This wall closes one side of a tracked robot's sealed hull and carries its running gear; 240 are needed a year. From the hull's lower rear corner (x forward, z up, mm), the folded tub that it closes runs through (0, 0), (1112, 0), (1242, 120), (1242, 190) and (1182, 250), with 20 mm outer bends, and the open top lies at z 250. It takes twelve stainless axle stubs with 24 mm spigots: arms at x 452, 642, 832 and 1022, z 93, and at (1187, 65); dampers at x 337, 527, 717, 907 and 1086, z 178; rollers at (457, 228) and (842, 222). A drive housing with a 90 mm spigot and four M10 screws on a 120 mm circle, at 45° to the x axis, sits at (72, 80), and M6 cover screws at z 243, x 24, 387, 752 and 1112. The rearmost wheel carries up to 3.7 kN, and the robot wades.

Everything on this wall is a profile or a through hole, so it is laser-cut from 8 mm S355, which welds readily to the tub, and to the stainless stubs with 309L wire. The corners below the open top have the tub's 20 mm radius, so the two edges meet for a continuous seam.

Stub holes are 24.2 mm: 0.1 mm a side locates the spigots before welding. The drive opening is 90.4 mm, with four 11 mm clearance holes round it. The cover's four M6 holes are tapped in the plate itself. They open into the hull, so their screws take a locking thread sealant.

The front arm's stub needs more than the tub's outline. Its centre lies 3 mm outside the sloped edge, where a hole alone would be an open notch round only 150° of the spigot. So the wall has a lobe of 30 mm radius about the stub's centre, which closes the hole with 18 mm of plate. Under the lobe the tub's seam runs on as a fillet, with 309L wire where it crosses the spigot's end. The part of that end which lies outside the tub is welded round with the same wire, or water would creep along the spigot's 0.1 mm gap, behind the fillet and into the hull. The weld there must both carry the arm and seal the hull, and needs a load and leak test.

The model, in CadQuery:

```python
"""Hull side, drawn flat: x runs forward and y up (the brief's z). The hull's lower rear corner lies at (-642, 150)."""

from math import cos, radians, sin
import cadquery as cq

CLEAR = {3: 3.4, 4: 4.5, 5: 5.5, 6: 6.6, 8: 9, 10: 11, 12: 13.5}  # ISO 273 medium
CLEARANCE = 150
HULL_TOP = 400
HULL_REAR, HULL_FRONT, RIM_FRONT = -642, 600, 540
HULL_LINE = [(HULL_REAR, HULL_TOP), (HULL_REAR, CLEARANCE), (470, CLEARANCE), (HULL_FRONT, 270), (HULL_FRONT, 340), (RIM_FRONT, HULL_TOP)]
SIDE_T = 8
TUB_T = 8
TUB_BEND = 12
BAND_T = 14
LUG_H = 12
SPROCKET = (-570, 230)
WHEEL_R = 67
WHEEL_Z = LUG_H + BAND_T + WHEEL_R
FIRST_WHEEL_X, STATION_PITCH, FRONT_WHEEL_X = -365, 190, 440
ARM_REACH, FRONT_ARM_REACH = (175, 150), (105, 122)  # wheel to pivot
ARM_LUG, FRONT_ARM_LUG = (60, 85), (4, 85)  # wheel to the damper's lower eye
DAMPER_L = 150
STATIONS = [*[(FIRST_WHEEL_X + k * STATION_PITCH, ARM_REACH, ARM_LUG) for k in range(4)], (FRONT_WHEEL_X, FRONT_ARM_REACH, FRONT_ARM_LUG)]
PIVOTS = [(x + reach[0], WHEEL_Z + reach[1]) for x, reach, _ in STATIONS]
LOWER_EYES = [(x + lug[0], WHEEL_Z + lug[1]) for x, _, lug in STATIONS]
UPPER_EYES = [(x, z + DAMPER_L) for x, z in LOWER_EYES]
ROLLERS = [(-185, 378), (200, 372)]
STUBS = PIVOTS + UPPER_EYES + ROLLERS
STUB_SPIGOT = 24
LOBE_R = 30  # about the front arm's stub, whose centre lies outside the sloped edge
DRIVE_PCD = 120
DECK_SCREW_X = (-618, -255, 110, 470)
DECK_SCREW_Z = 393


def polar(r, angle, about=(0, 0)):
    return about[0] + r * cos(radians(angle)), about[1] + r * sin(radians(angle))


def circle_of(count, pcd, start=0):
    return [polar(pcd / 2, start + 360 * k / count) for k in range(count)]


DRIVE_SCREWS = circle_of(4, DRIVE_PCD, 45)


def shifted(spots, by):
    return [(x + by[0], y + by[1]) for x, y in spots]


lobe = cq.Workplane("XY").center(*PIVOTS[-1]).circle(LOBE_R).extrude(SIDE_T)

side = (
    cq.Workplane("XY")
    .polyline(HULL_LINE)
    .close()
    .extrude(SIDE_T)
    .edges("|Z")
    .edges("not >Y")
    .fillet(TUB_BEND + TUB_T)
    .union(lobe)
    .faces(">Z")
    .workplane(origin=(0, 0, 0))
    .pushPoints(STUBS)
    .hole(STUB_SPIGOT + 0.2)
    .pushPoints([SPROCKET])
    .hole(90.4)
    .pushPoints(shifted(DRIVE_SCREWS, SPROCKET))
    .hole(CLEAR[10])
    .pushPoints([(x, DECK_SCREW_Z) for x in DECK_SCREW_X])
    .hole(6)
)

result = side
```
